- Carries neck, arms and legs of a 0.7 kg desktop biped. Heights are from the floor, widths from the middle plane.
- Three servos: body 22.8 x 12.4, 18.5 mm deep under a flange 32.2 long with holes 28 apart; output 5.6 off the case's middle. A flat lead, 3 x 1, leaves the end nearest the output, 13 under the flange, and loops back under the case. Neck: output up on the middle, flange underside at 219.5. Shoulders: outputs outward at 205.8, flange undersides 41.1 out.
- Two hip bars, 12 wide, tops at 137.3, 28.3 out. Each has two tapered grooves, 2.2 wide and deep, 3.3 either side of its centreline, and screws 3.6 fore and aft.
- Covers front and back, 84.6 wide, top at 219.5, each with 2.7 mm pegs 38 out at 165.3. Screws: both 30 out at 215.5; front 38.2 at 158.5; back 31 at 151.5.
- Plugs are pushed onto a board behind, from the front, 18.5 out, at 153 to 183. Leg leads enter below them.
- One hip takes 7 N and 0.19 N m.
- 50 a year.

Everything hangs on this piece, and three servos set its thickness: 12.4 mm plus 0.4 makes a plate of 12.8 mm, with pockets cut right through so that the servos slide in from the front. Their flanges screw to its edges.

I print it flat in PETG, which stands warm servos better than PLA. The hip's 0.19 N m then acts in the plane of the layers, and the grooves for the leads, 4.6 wide and 8.4 deep, are open upward.

Each hip bar sits in a saddle 0.8 mm deep. Two keys, 2 mm high and tapering from 2.2 to 1.2 mm, wedge into its grooves and set the leg straight.

A window 48 mm wide, from 145.5 to 185.5 high, lets fingers reach all the plugs; a narrower part goes on up to 195.5. For the covers' pegs one hole is round and the other is a slot 1 mm longer, so a small error in their spacing doesn't jam them. Cover screws cut into 1.6 mm pilots.

The model, in CadQuery:

```python
"""Torso frame."""

import cadquery as cq

SERVO_L, SERVO_W, SERVO_DEEP = 22.8, 12.4, 18.5
SERVO_OFFSET = 5.6  # from the output to the middle of the case
SERVO_END = SERVO_L / 2 - SERVO_OFFSET
FLANGE_L, FLANGE_T, FLANGE_PITCH = 32.2, 2.5, 28
LEAD_EXIT = 13
SCREW_L = 8
LONG_SCREW_L = 10
PILOT = 1.6
FIT = 0.2
SEAT = 5
CAGE_W = 15
CAGE_DEEP = SERVO_DEEP + FIT
POCKET_L, POCKET_W = 23.8, SERVO_W + 2 * FIT
FLANGE_HOLES = [(-SERVO_OFFSET + k * FLANGE_PITCH / 2, 0) for k in (1, -1)]  # pitch of the MG90S flange
LEAD_AT = 15
LEAD_WAY_H = 1.4
LEAD_R = (SERVO_DEEP + LEAD_WAY_H / 2 - LEAD_EXIT) / 2
EAR_W = 12
ROOT = 21
SOLE_T, CROSS, SHIN = 2, 14.2, 36.4
THIGH = ROOT + CAGE_W / 2
LEG_Y = 28.3
ANKLE_ROLL_Z = SOLE_T + ROOT
ANKLE_Z = ANKLE_ROLL_Z + CROSS
KNEE_Z = ANKLE_Z + SHIN
HIP_Z = KNEE_Z + THIGH
HIP_ROLL_Z = HIP_Z + CROSS
SHOULDER_Z = 205.8
TORSO_W = 84.6
TORSO_TOP = 219.5
TORSO_FOOT = 139.2
FRAME_T = POCKET_W
BEVEL = 0.6
FRAME_HEM, FRAME_FOOT_W, SADDLE = 148.5, 72.6, 0.8
SHOULDER_SINK = 1.2  # the flanges of the shoulder servos are let into the frame
SHOULDER_Y = TORSO_W / 2 - SHOULDER_SINK
WAIST_Z = 175
WAIST_H = 13
WAIST_Y = 29
WINDOW_W, WINDOW_Z, LOFT_W, LOFT_TOP, WINDOW_R = 48, (145.5, 185.5), 36, 195.5, 2
RELIEFS = [((15.4, 207.5), (7, 17)), *[((s * 30.3, 160.5), (8.5, 12)) for s in (-1, 1)]]  # middle and size
LEAD_GROOVE = (4.6, 8.4)  # wide, deep
CHEST_SCREWS = [(s * y, z) for y, z in ((30, 215.5), (38.2, 158.5)) for s in (-1, 1)]
BACK_SCREWS = [(s * y, z) for y, z in ((30, 215.5), (31, 151.5)) for s in (-1, 1)]
BOSS_FLOOR = 3
HIP_SCREWS = (-3.6, 3.6)
HIP_KEY, HIP_KEY_H, HIP_KEY_AT = (2.2, 1.2), 2, 3.3  # two tapered keys set each leg straight: width at root and tip
NECK_POST, NECK_POST_Y = (5, 4), 13.5
PEG_D = 3
PEGS = [(-38, 165.3), (38, 165.3)]
HEADER_Y = 18.5


def lead_room(width):
    """Where a servo's lead loops round at the case's end and runs back under it."""
    floor, turn = SEAT - SERVO_DEEP - LEAD_WAY_H, LEAD_R + LEAD_WAY_H / 2
    way = (
        cq.Workplane("XZ")
        .center(-LEAD_AT, floor)
        .rect(LEAD_AT, LEAD_WAY_H, centered=False)
        .extrude(width / 2, both=True)
    )
    return (
        cq.Workplane("XZ")
        .center(0, floor)
        .rect(SERVO_END + turn, 2 * turn, centered=False)
        .extrude(width / 2, both=True)
        .edges("|Y and >X")
        .fillet(LEAD_R)
        .union(way)
    )


def block(middles, width, height, radius=0):
    """Blocks as thick as the frame, about the given middles."""
    blocks = cq.Workplane("YZ").pushPoints(middles).rect(width, height).extrude(FRAME_T / 2, both=True)
    return blocks.edges("|X").fillet(radius) if radius else blocks


def span(width, low, high, radius=0):
    """A block about the robot's middle, between two heights."""
    return block([(0, (low + high) / 2)], width, high - low, radius)


def joint(at, out, short):
    """One servo axis. out: where the output looks; short: the case's short end."""
    return cq.Plane(origin=at, xDir=short, normal=out)


UP = (0, 0, 1)
SIDES = (-1, 1)
TORSO_JOINTS = [
    joint((0, 0, TORSO_TOP - SEAT), UP, (0, 1, 0)),
    *[joint((0, s * (SHOULDER_Y - SEAT), SHOULDER_Z), (0, s, 0), UP) for s in SIDES],
]  # carried by the servo alone

hip_seat = HIP_ROLL_Z + ROOT
part = (
    span(TORSO_W, FRAME_HEM, TORSO_TOP)
    .union(span(FRAME_FOOT_W, hip_seat - SADDLE, FRAME_HEM))
    .edges("<X")
    .filter(lambda edge: edge.Center().z > WAIST_Z)
    .chamfer(BEVEL)  # the seam to the back cover
)

part = (
    part.cut(span(4 * LEG_Y - FRAME_FOOT_W, hip_seat - SADDLE, TORSO_FOOT))
    .cut(span(WINDOW_W, *WINDOW_Z, WINDOW_R))
    .cut(span(LOFT_W, WINDOW_Z[0], LOFT_TOP, WINDOW_R))
    .cut(block([(s * SHOULDER_Y, SHOULDER_Z - SERVO_OFFSET) for s in SIDES], 2 * CAGE_DEEP, POCKET_L))
    .cut(block([(s * TORSO_W / 2, SHOULDER_Z - SERVO_OFFSET) for s in SIDES], 2 * SHOULDER_SINK, FLANGE_L + 2 * FIT))
    .cut(block([(s * TORSO_W / 2, WAIST_Z) for s in SIDES], TORSO_W - 2 * WAIST_Y, WAIST_H))
    .cut(block([(s * LEG_Y, hip_seat - SADDLE) for s in SIDES], EAR_W + 2 * FIT, 2 * SADDLE))
    .cut(block([(-SERVO_OFFSET, TORSO_TOP)], POCKET_L, 2 * CAGE_DEEP))
)
for middle, size in RELIEFS:
    part = part.cut(block([middle], *size, WINDOW_R))

screws = (
    cq.Workplane("YZ")
    .pushPoints(sorted({*CHEST_SCREWS, *BACK_SCREWS}))
    .circle(PILOT / 2)
    .extrude(FRAME_T, both=True)
)
peg_hole = cq.Workplane("YZ").pushPoints(PEGS[:1]).circle(PEG_D / 2).extrude(FRAME_T, both=True)
peg_slot = cq.Workplane("YZ").pushPoints(PEGS[1:]).slot2D(1 + PEG_D, PEG_D).extrude(FRAME_T, both=True)
part = part.cut(screws).cut(peg_hole).cut(peg_slot)

# The keys under the frame's foot, along a hip bar's back
root, tip = HIP_KEY
for side in SIDES:
    for k in (1, -1):
        key = (
            cq.Workplane("YZ", origin=(0, side * LEG_Y + k * HIP_KEY_AT, hip_seat))
            .polyline([(-root / 2, 0), (root / 2, 0), (tip / 2, -HIP_KEY_H), (-tip / 2, -HIP_KEY_H)])
            .close()
            .extrude(FRAME_T / 2, both=True)
        )
        part = part.union(key)
part = part.union(span(NECK_POST[0], TORSO_TOP - BEVEL, TORSO_TOP + NECK_POST[1]).translate((0, NECK_POST_Y, 0)))

# ways for the leads of shoulders, neck and legs
front = cq.Workplane("YZ", origin=(FRAME_T / 2, 0, 0))
shoulder_way = (
    front.pushPoints([(0, SHOULDER_Z - LEAD_AT)])
    .rect(2 * (SHOULDER_Y - CAGE_DEEP), LEAD_GROOVE[0])
    .extrude(-LEAD_GROOVE[1])
)
neck_way = (
    front.pushPoints([(-LEAD_AT, LOFT_TOP)])
    .rect(LEAD_GROOVE[0], 2 * (TORSO_TOP - CAGE_DEEP - LOFT_TOP))
    .extrude(-LEAD_GROOVE[1])
)
leg_ways = (
    front.pushPoints([(side * HEADER_Y, TORSO_FOOT) for side in SIDES])
    .rect(LEAD_GROOVE[0], 2 * (WINDOW_Z[0] - TORSO_FOOT))
    .extrude(-LEAD_GROOVE[1])
)
part = part.cut(shoulder_way).cut(neck_way).cut(leg_ways)

room = lead_room(FRAME_T).val()
for case in TORSO_JOINTS:
    flange_holes = (
        cq.Workplane(case)
        .workplane(offset=SEAT)
        .pushPoints(FLANGE_HOLES)
        .circle(PILOT / 2)
        .extrude(-(SCREW_L - FLANGE_T + 1))
    )
    part = part.cut(cq.Workplane(obj=room.moved(cq.Location(case)))).cut(flange_holes)

hip_holes = (
    cq.Workplane("XY", origin=(0, 0, hip_seat))
    .pushPoints([(x, side * LEG_Y) for x in HIP_SCREWS for side in SIDES])
    .circle(PILOT / 2)
    .extrude(LONG_SCREW_L - BOSS_FLOOR + 1)
)
part = part.cut(hip_holes)

result = part
```
